- Carries a coolant pump's motor above the tank lid and its pump stack below, and leads coolant to the outlet. Heights run from the lid's top, up positive.
- Lid: 140 mm hole, four M6 on a 160 mm circle, flange 180 mm.
- Stack: rim at −39 mm, bored 108.8 mm, then 107.6 mm for a 3 mm O-ring. Three M6 studs at 60.5 mm radius, one opposite the outlet, pull 1.4 kN each.
- Shaft seal: 23 mm seat, stopped at −2.5 mm; 12 mm shaft.
- Ball bearing, 40 x 12 mm: underside at 26.5 mm, on a 0.5 mm baffle; 260 N downward.
- Motor: 106 mm bore, face at 25 mm, four M6 on 132 mm.
- Outlet: Rp 3/4, sideways above the lid; 40 l/min, 2.65 bar when shut.
- Gritty emulsion, 60 °C. Seal seepage must drain to the tank; fingers must not reach the shaft.
- 20,000 a year.

Coolant has to climb from the stack, pass round the seal and turn out sideways. No straight die core can form that bend, so the head is sand-cast iron with one core for the water and one for a leak room. The seats are then machined.

The passage narrows to a 26 x 12 mm oval, 245 mm². At 40 l/min that gives 667,000 / 245 = 2.7 m/s.

The leak room lies between seal and bearing. Seepage falls through a drain in the flange, inside the 140 mm tank hole. The side window is 8 mm high, too low for a finger.

Below the flange the neck has three flats, 47 mm from the axis, to make room for the strap nuts. The lugs end at 68.5 mm radius, so they pass the tank hole. A 108.76 mm pilot centres the stack, a flat seat sets its height, and a 102.6 mm step squeezes the O-ring to 2.5 mm.

The outlet's hexagon starts 96 mm from the axis, beyond the flange rim.

CAD program (build123d, mm):

```python
"""Pump head."""

import math
from build123d import *

FLANGE_D, FLANGE_T, TANK_D, TANK_SPIGOT = 180, 10, 140, 3  # DIN 5440
TANK_PCD, TANK_HOLE = 160, 7.5
SPIGOT_D, SPIGOT_LEAD_Z = TANK_D - 0.4, -1.8  # the spigot's play in the tank lid, and its 30 degree lead-in
TANK_SEAT_D, TANK_SEAT_Z, SPOT_D, SPOT_R = 15, 8, 50, 77  # spot faces under tank bolts and strap nuts
MOTOR_Z, RING_D, MOTOR_PCD, MOTOR_BOSS_R = 25, 138, 132, 6
REGISTER_H = 3
MOTOR_TAP = 13
NECK_FLAT, HEAD_WALL, COLLAR_R, COLLAR_Z = 47, 7, 57, -29
LUG_R, LUG_T = 8, 7
OUTLET_R, OUTLET_Z, OUTLET_AF, OUTLET_L = 121, 24, 38, 25
PORT_D = 26.44
PORT_CORE = 24
PORT_THREAD = 20
PORT_DEPTH = 23
DUCT_W, DUCT_H, DUCT_Z, DUCT_BEND, DUCT_D = 26, 12, 12.5, 76, 21
WATER_TOP, RISER_Y, SEAL_BOSS_D = -5, -26, 36
LEAK_R, LEAK_Y, LEAK_Z = 58, -42, (3, 19.5)
WINDOW_W, DRAIN_W, DRAIN_Y = 70, 46, (48, 64)
BEARING_Z, BEARING_BOSS_D, BEARING_SHOULDER_D = 26.5, 52, 34
LOWER_BEARING = (17, 40, 12, 24.4)
SAND_DRAFT = 1.1
STOCK = 2
BLEND = 3
BEARING_TOP = BEARING_Z + LOWER_BEARING[2]
BEARING_SEAT = LOWER_BEARING[1] + 0.01
BAFFLE_T = 0.5
BAFFLE_Z = BEARING_Z - BAFFLE_T
STACK_D = 110
STACK_Z = -39
CHAMBER_T = 1.2
STEP_H = 5
STEP_GAP = 2.5
NEST = 2 * CHAMBER_T
PILOT_PLAY = 0.04
STACK_R = STACK_D / 2
RIM_R, STEP_R = STACK_R - CHAMBER_T / 2, STACK_R - CHAMBER_T - STEP_GAP
PILOT_R = RIM_R - PILOT_PLAY / 2
FOOT_Z = STACK_Z - NEST - STEP_H
STRAP_T = 2.5
STRAP_ANGLES = (90, 210, 330)
STUD_D = 6
STUD_R = STACK_R + STRAP_T + STUD_D / 2
SEAT_BORE = 23
SEAT_Z = -2.5
SEAT_L = 8.5
SEAL_PASS_D = 16
SEAT_LIP = SEAT_Z - SEAT_L + 1
STATOR_D = 106
REGISTER_D = STATOR_D - 0.02
UP = (Align.CENTER, Align.CENTER, Align.MIN)
DOWN = (Align.CENTER, Align.CENTER, Align.MAX)
SUB = Mode.SUBTRACT


def tan(degrees):
    return math.tan(math.radians(degrees))


def polar(radius, degrees):
    return radius * math.cos(math.radians(degrees)), radius * math.sin(math.radians(degrees))


def above(y, z=0):
    """A plane square to +y."""
    return Plane((0, y, z), x_dir=(1, 0, 0), z_dir=(0, 1, 0))


def turned(*profile):
    """A solid of revolution through (r, z) corners."""
    with BuildPart() as part:
        with BuildSketch(Plane.XZ):
            Polygon(*profile, align=None)
        revolve(axis=Axis.Z)
    return part.part


def round_section(radius):
    with BuildSketch() as section:
        Circle(radius)
    return section.sketch


def ridged(section, low, high):
    """A slab of the sand casting: both ends fall away from the parting, x = 0."""
    reach = section.bounding_box().max.X + 1
    rise = reach * tan(SAND_DRAFT)
    with BuildPart() as slab:
        with BuildSketch(Plane.XZ):
            Polygon((-reach, low), (0, low - rise), (reach, low), (reach, high), (0, high + rise), (-reach, high), align=None)
        extrude(amount=FLANGE_D, both=True)
        extrude(section, amount=FLANGE_D, both=True, mode=Mode.INTERSECT)
    return slab.part


def neck_section(wall):
    """Round, with a flat behind each strap nut; the flat across the parting is drafted."""
    flat = NECK_FLAT - wall
    left, right = [(s * flat * math.sqrt(3), flat * (1 - math.sqrt(3) * tan(SAND_DRAFT))) for s in (-1, 1)]
    with BuildSketch() as section:
        Circle(STACK_R - wall)
        Polygon((0, -2 * flat), right, (0, flat), left, align=None, mode=Mode.INTERSECT)
    return section.sketch


def duct(wall):
    """The outlet passage, or with a wall its outside."""
    with BuildPart() as part:
        with BuildSketch(above(-DUCT_BEND, DUCT_Z)) as oval:
            Ellipse(DUCT_W / 2 + wall, DUCT_H / 2 + wall)
        extrude(amount=DUCT_BEND - NECK_FLAT + HEAD_WALL + 5)
        with BuildSketch(above(-DUCT_BEND, DUCT_Z)):
            add(oval.sketch_local)
        with BuildSketch(above(OUTLET_L - OUTLET_R, OUTLET_Z)):
            Circle(DUCT_D / 2 + wall)
        loft()
    return part.part


def head_casting():
    """The outside of the casting, with its machining stock."""
    with BuildSketch() as ring:  # with a boss for each motor screw
        Circle(RING_D / 2)
        with PolarLocations(MOTOR_PCD / 2 - MOTOR_BOSS_R, 4, 45):
            Circle(2 * MOTOR_BOSS_R)
        fillet(vertices().filter_by(lambda v: abs(Vector(v).length - RING_D / 2) < 0.01 and abs(v.Y) > 1), 2 * BLEND)
    with BuildSketch() as collar:  # with a lug for each strap
        Circle(COLLAR_R)
        blend = math.degrees(math.acos((COLLAR_R - LUG_R) / STUD_R))
        for angle in STRAP_ANGLES:
            tips = [Vector(polar(STUD_R, angle)) + Vector(polar(LUG_R, angle + s * blend)) for s in (1, -1)]
            Polygon(polar(COLLAR_R, angle - blend), tips[1], tips[0], polar(COLLAR_R, angle + blend), align=None)
            with Locations(polar(STUD_R, angle)):
                Circle(LUG_R)
    with BuildSketch() as hexagon:
        RegularPolygon(OUTLET_AF / 2, 6, major_radius=False, rotation=30)
        fillet(vertices(), 3)
    with BuildPart() as body:
        add(ridged(round_section(FLANGE_D / 2), -TANK_SPIGOT + 0.5, FLANGE_T - 1))
        fillet(body.edges().filter_by(GeomType.ELLIPSE).filter_by_position(Axis.Z, 0, MOTOR_Z), BLEND - 0.5)
        add(ridged(ring.sketch, 0, MOTOR_Z + REGISTER_H - 0.5))
        fillet([e for e in body.edges() if abs(e.center().Z - FLANGE_T) < 1 and e.geom_type == GeomType.ELLIPSE and (e @ 0.5).length < TANK_PCD / 2], BLEND)
        add(ridged(round_section(BEARING_BOSS_D / 2), 0, BEARING_TOP + STOCK))
        extrude(neck_section(0), amount=COLLAR_Z)
        fillet([e for e in body.edges(Select.NEW) if e.center().Z > 2 * -TANK_SPIGOT], BLEND)
        add(ridged(collar.sketch, COLLAR_Z - LUG_T, COLLAR_Z + 1.5))
        add(ridged(round_section(COLLAR_R), FOOT_Z - STOCK, COLLAR_Z - LUG_T / 2))
        add(duct(HEAD_WALL - 1))
        add(above(-OUTLET_R, OUTLET_Z) * ridged(hexagon.sketch, -STOCK, OUTLET_L))
    return body.part


def water_room():
    """From the stack, round the seal and up to the outlet"""
    with BuildPart() as room:
        with BuildSketch(Plane.XY.offset(FOOT_Z - 2 * STOCK)):
            add(neck_section(HEAD_WALL + 1))
        extrude(amount=WATER_TOP - FOOT_Z + 2 * STOCK)
        with Locations((0, 0, FOOT_Z - 2 * STOCK)):  # round in the foot, for an even wall
            Cylinder(STACK_R - HEAD_WALL - 1, COLLAR_Z - LUG_T + 1 - FOOT_Z + 2 * STOCK, align=UP)
        with BuildSketch(Plane.XY.offset(WATER_TOP)):
            add(neck_section(HEAD_WALL + 1))
            split(bisect_by=Plane.XZ.offset(-RISER_Y))
        extrude(amount=DUCT_Z + DUCT_H / 2 + 1 - WATER_TOP)
        with Locations((0, 0, SEAT_LIP)):
            Cylinder(SEAL_BOSS_D / 2, SEAT_L, align=UP, mode=SUB)
        add(duct(0))
    return room.part


def leak_room():
    """Between seal and bearing: a window to the side, and a drain back to the tank."""
    low, high = LEAK_Z
    with BuildSketch() as riser:
        add(neck_section(1))
        split(bisect_by=Plane.XZ.offset(-RISER_Y - HEAD_WALL))
    with BuildPart() as room:
        with BuildSketch(Plane.XY.offset(low)):
            Circle(LEAK_R)
            add(riser.sketch, mode=SUB)
            split(bisect_by=Plane.XZ.offset(-LEAK_Y), keep=Keep.BOTTOM)
        extrude(amount=high - low)
        fillet(room.edges().filter_by(Axis.Z), BLEND)
        fillet(room.edges().filter_by(Axis.Z, reverse=True), BLEND - 1)
        with BuildSketch(above(0, high - 4.5)):
            SlotOverall(WINDOW_W, 8)
        extrude(amount=FLANGE_D / 2)
        with BuildSketch(Plane.XY.offset(high - 4)):
            with Locations((0, sum(DRAIN_Y) / 2)):
                RectangleRounded(DRAIN_W, DRAIN_Y[1] - DRAIN_Y[0], 3)
        extrude(amount=4 - high - 2 * TANK_SPIGOT)
    return room.part


seat, shoulder, bore, register = SEAT_BORE / 2, BEARING_SHOULDER_D / 2, BEARING_SEAT / 2, REGISTER_D / 2
rim, wall, boss, clear = FLANGE_D / 2 + 1, STACK_R + 2 * STOCK, BEARING_BOSS_D / 2 + 1, 3 * STOCK
spigot, lead, ledge = SPIGOT_D / 2, (clear + SPIGOT_LEAD_Z) * tan(30), STACK_Z - NEST
with BuildPart() as head:
    add(head_casting())
    add([water_room(), leak_room()], mode=SUB)
    add([turned((spigot, SPIGOT_LEAD_Z), (spigot, 0), (rim, 0), (rim, -clear), (spigot - lead, -clear)),  # tank flange
         turned((0, FOOT_Z), (STEP_R - 0.5, FOOT_Z), (STEP_R, FOOT_Z + 0.5), (STEP_R, ledge), (PILOT_R - 1, ledge), (PILOT_R, ledge + 1),  # step, pilot and seat for the stack
                (PILOT_R, STACK_Z), (wall, STACK_Z), (wall, FOOT_Z - clear), (0, FOOT_Z - clear)),
         turned((register, MOTOR_Z), (DUCT_BEND - 1, MOTOR_Z), (DUCT_BEND - 1, MOTOR_Z + clear), (register, MOTOR_Z + clear)),  # motor face
         turned((0, SEAT_LIP), (seat + 0.6, SEAT_LIP), (seat, SEAT_LIP + 1), (seat, SEAT_Z), (SEAL_PASS_D / 2, SEAT_Z),  # seal and bearing seats
                (SEAL_PASS_D / 2, LEAK_Z[1] - 1), (shoulder, LEAK_Z[1] - 1), (shoulder, BAFFLE_Z), (bore, BAFFLE_Z), (bore, BEARING_TOP - 0.5),
                (bore + 0.5, BEARING_TOP), (boss, BEARING_TOP), (boss, BEARING_TOP + clear), (0, BEARING_TOP + clear))], mode=SUB)
    with Locations((0, 0, MOTOR_Z)):
        with PolarLocations(TANK_PCD / 2, 4, 45):
            CounterBoreHole(TANK_HOLE / 2, TANK_SEAT_D / 2, MOTOR_Z - TANK_SEAT_Z)
        with PolarLocations(MOTOR_PCD / 2, 4, 45):
            Cylinder(3, MOTOR_TAP, align=DOWN, mode=SUB)  # M6
    with Locations((0, 0, COLLAR_Z)):
        with PolarLocations(STUD_R, len(STRAP_ANGLES), STRAP_ANGLES[0]):
            Cylinder(3.3, COLLAR_Z - STACK_Z, align=DOWN, mode=SUB)
        with PolarLocations(SPOT_R, len(STRAP_ANGLES), STRAP_ANGLES[0]):  # seats for the strap washers
            Cylinder(SPOT_D / 2, 2 * STOCK, align=UP, mode=SUB)
    with Locations(above(-OUTLET_R, OUTLET_Z)):  # Rp 3/4
        Cylinder(OUTLET_AF, clear, align=DOWN, mode=SUB)
        Cylinder(PORT_D / 2, PORT_THREAD, align=UP, mode=SUB)
        Cylinder(PORT_CORE / 2, PORT_DEPTH, align=UP, mode=SUB)
        Cylinder(DUCT_D / 2 - 1, OUTLET_L + 1, align=UP, mode=SUB)

result = head.part
```
